A reversible air motor needs its cylinder, the stationary ring in which six sliding vanes run. Datum: the rotor's axis at the cylinder's front end, z rearward, y up.

- Rotor: 60 mm diameter, between end plates 55 mm apart. Vanes are 22.3 mm high at mid-length, and at least 9 mm must stay in the slots there.
- End plates: 88 mm across, each located by two 5 mm dowels at (±36, -15). The dowels enter 14 mm in front and 8 mm at the rear.
- Air arrives through the rear plate by two 8.5 mm holes at (±12, -35), one for each direction, at up to 8.3 bar.
- Exhaust leaves at the top, then flows round the outside to an outlet below.
- The housing leaves a clear radius of 47 mm.
- Vanes rub at up to about 5,000 rpm in oily air.
- Quantity: 3,000 a year.

Vanes rub on the bore all the time, and grey iron wears well under them with little oil. It also casts easily round an off-centre core. Bore and ends are ground.

The bore is 73 mm, set 6.4 mm above the rotor's axis. That leaves 0.1 mm at the bottom and 12.9 mm at the top, so 9.4 mm of vane stays in its slot at mid-length. The outside is 90 mm, raised by 1 mm: centred on the rotor it would leave only 2.1 mm of wall at the top, and now it is 3.1. The exhaust slots leave 25 of that wall's 55 mm of length, so at 8.3 bar it sees about 0.83 x 36.5 / 3.1 x 55 / 25 = 21.5 MPa.

The two 8.5 mm feeds run the whole length. Recesses 12 mm deep at both ends lead from them into the bore, so each chamber fills from both ends. Three 20 x 10 mm slots at the top give the exhaust about nine times the area of a feed.

The model, in OpenSCAD:

```openscad
// Cylinder.

$fn = 96;
eps = 0.01;

MOTOR_L = 55;
BORE_R = 36.5;
OFFSET = 6.4;
CYLINDER_R = 45;
CYLINDER_AT = 1; // its outside lies off centre too: flush with the plates below, and proud of them over the bore
PORT_D = 8.5;
FEEDS = [[12, -35], [-12, -35]];
INLETS = [[24.5, -14], [-24.5, -14]];
INLET_W = 9;
INLET_DEPTH = 12;
EXHAUSTS = [13.5, 27.5, 41.5];
EXHAUST_SIZE = [20, 10];
DOWELS = [[36, -15], [-36, -15]];
DOWEL_D = 5;
DOWEL_IN = [14, 8];

module inlet_recesses(z) {
    translate([0, 0, z])
        linear_extrude(INLET_DEPTH + eps)
            for (i = [0 : len(FEEDS) - 1])
                hull()
                    for (at = [FEEDS[i], INLETS[i]])
                        translate(at) circle(d = INLET_W);
}

module slot(length, width) {
    hull()
        for (side = [-1, 1])
            translate([side * (length - width) / 2, 0]) circle(d = width);
}

difference() {
    translate([0, CYLINDER_AT, 0])
        cylinder(r = CYLINDER_R, h = MOTOR_L, $fn = 256);

    translate([0, OFFSET, -eps])
        cylinder(r = BORE_R, h = MOTOR_L + 2 * eps, $fn = 256);

    for (at = FEEDS)
        translate([at[0], at[1], -eps])
            cylinder(d = PORT_D, h = MOTOR_L + 2 * eps);

    for (z = [-eps, MOTOR_L - INLET_DEPTH])
        inlet_recesses(z);

    for (at = DOWELS) {
        translate([at[0], at[1], -eps])
            cylinder(d = DOWEL_D - 0.01, h = DOWEL_IN[0] + 1 + eps);
        translate([at[0], at[1], MOTOR_L - DOWEL_IN[1] - 1])
            cylinder(d = DOWEL_D - 0.01, h = DOWEL_IN[1] + 1 + eps);
    }

    for (z = EXHAUSTS)
        translate([0, 0, z])
            rotate([-90, 0, 0])
                linear_extrude(CYLINDER_AT + CYLINDER_R + 1)
                    slot(EXHAUST_SIZE[0], EXHAUST_SIZE[1]);
}
```
